Behind the front idler of a tracked chassis, a die spring lets the track give when a stone gets in. The spring needs a seat at its front end, something to keep it straight, and a firm limit to its travel.

- Spring: 40 mm outside, 20 mm bore, 127 mm free, 221 N/mm. It is set at 113 mm and must never be shorter than 103 mm.
- An M12 stud runs through it. A nut on the stud, 18 mm across flats, pushes the seat to the rear.
- The spring's rear end rests on a fixed steel lug with a 13 mm hole for the stud.
- A flat beam lies 21 mm below the stud's axis.
- The total thrust can reach 7.2 kN at the limit.
- Dirt and water get in.
- Quantity: 200 a year.

One turned piece does all three jobs. A flange, 38 mm across and 5 mm thick, seats the spring and clears the beam by 2 mm. A 103 mm stem runs inside the coils. At the set length its tip stands 10 mm before the lug; when it touches, the spring is at its 103 mm limit, even if someone has run the nut up too far.

The stem is 19.5 mm, 0.5 mm under the spring's bore, and supports most of its length, so the spring can't buckle. The hole is 12.5 mm for the stud.

At the limit the spring holds 24 x 221 = 5.3 kN, and the tip takes the other 1.9 kN. Between its chamfer and the lug's hole it has 136 mm², so 14 MPa. The flange works harder. The coils press on it at a mean radius of 15 mm and the nut's face holds it at about 7.3 mm, so the spring bends it across a diameter with 5300 x 7.7 / π = 13 000 N mm. Its section there, 25.5 x 5 mm without the stem's help, has a modulus of 106 mm³, so about 120 MPa. S235 yields at 235 MPa: it is enough. The stem is over five times as long as it is thick, so I turn it against the tailstock first and drill it afterwards.

The model, in CadQuery:

```python
"""Spring guide. The spring sits on its flange; its tip meets the lug before the spring is overloaded.
Z runs forward along the stud's axis, from the face that seats the spring."""

import cadquery as cq

lead_in = 0.5
m12_clear = 12.5
spring_bore = 20
spring_fitted, recoil = 113, 10  # the spring's length as set, and how far it may give from there
spring_seat_d = 38
spring_seat = 5
spring_play = 0.5

stem_d, tip = spring_bore - spring_play, recoil - spring_fitted

flange = cq.Workplane("XY").circle(spring_seat_d / 2).extrude(spring_seat).faces(">Z").edges().chamfer(1)
stem = cq.Workplane("XY").circle(stem_d / 2).extrude(tip).faces("<Z").edges().chamfer(lead_in)
hole = cq.Workplane("XY", origin=(0, 0, tip)).circle(m12_clear / 2).extrude(spring_seat - tip)

result = flange.union(stem).cut(hole)
```
